This is the upright body of a wind turbine's foot. It joins a base flange to a hinge flange, with 1,260 mm between their facing sides, and carries the whole mast. The mast tube above the hinge is 508 mm outside, and the two should line up.

In a 60 m/s gust the bending moment grows from 138 kN m at the top to about 157 kN m at the bottom, from any direction.

Switchgear stands inside. Fitters must reach its screws with a straight screwdriver from one side. The screws lie within 82 mm either side of the centre plane and 230 mm above and below a point 670 mm from the lower end. A reinforcing frame, rolled to the tube's outside, goes round that access. Its window is 510 mm high and 217 mm round the arc, and it needs a ledge of tube inside it to weld to. Outdoors, 20 years, 300 a year.

Stock S355 tube of 508 x 12.5 mm lines up with the mast and only needs sawing to 1,260 mm. The access hatch is then milled through one side, and the tube is galvanised with its flanges after welding.

The hatch is 200 x 500 mm, centred 670 mm up. That passes a straight driver to every screw. It also leaves a ledge of about 5 mm above and below and 6 mm at each side, inside the frame's window, for the weld. The corners have a 50 mm radius because a sharp corner in a bent tube starts cracks.

The hatch sets the wall. Around it the moment reaches about 150 kN m. With the opening on the loaded side, the bare tube's remaining section sees about 95 MPa at the hatch's edges, before the corners' stress concentration. The frame's steel comes on top of that.

CAD program (FreeCAD, mm):

```python
"""Stub tube."""

import FreeCAD as App
import Part
from FreeCAD import Vector

BASE_Z = 55
BASE_T = 35
FOOT_D = 508
STUB_WALL = 12.5
HINGE_Z = 1400
HINGE_T = 50
DOOR_Z = 760
HATCH_W = 200
HATCH_H = 500
HATCH_R = 50
STUB_Z = BASE_Z + BASE_T


def ring(outside, bore, height):
    return Part.makeCylinder(outside / 2, height).cut(Part.makeCylinder(bore / 2, height))


part = ring(FOOT_D, FOOT_D - 2 * STUB_WALL, HINGE_Z - HINGE_T - STUB_Z)

hatch = Part.makeBox(
    FOOT_D, HATCH_W, HATCH_H,
    Vector(-FOOT_D, -HATCH_W / 2, DOOR_Z - STUB_Z - HATCH_H / 2),
)
corners = [e for e in hatch.Edges if e.BoundBox.XLength > FOOT_D / 2]
hatch = hatch.makeFillet(HATCH_R, corners)

result = part.cut(hatch)
Part.show(result)
```
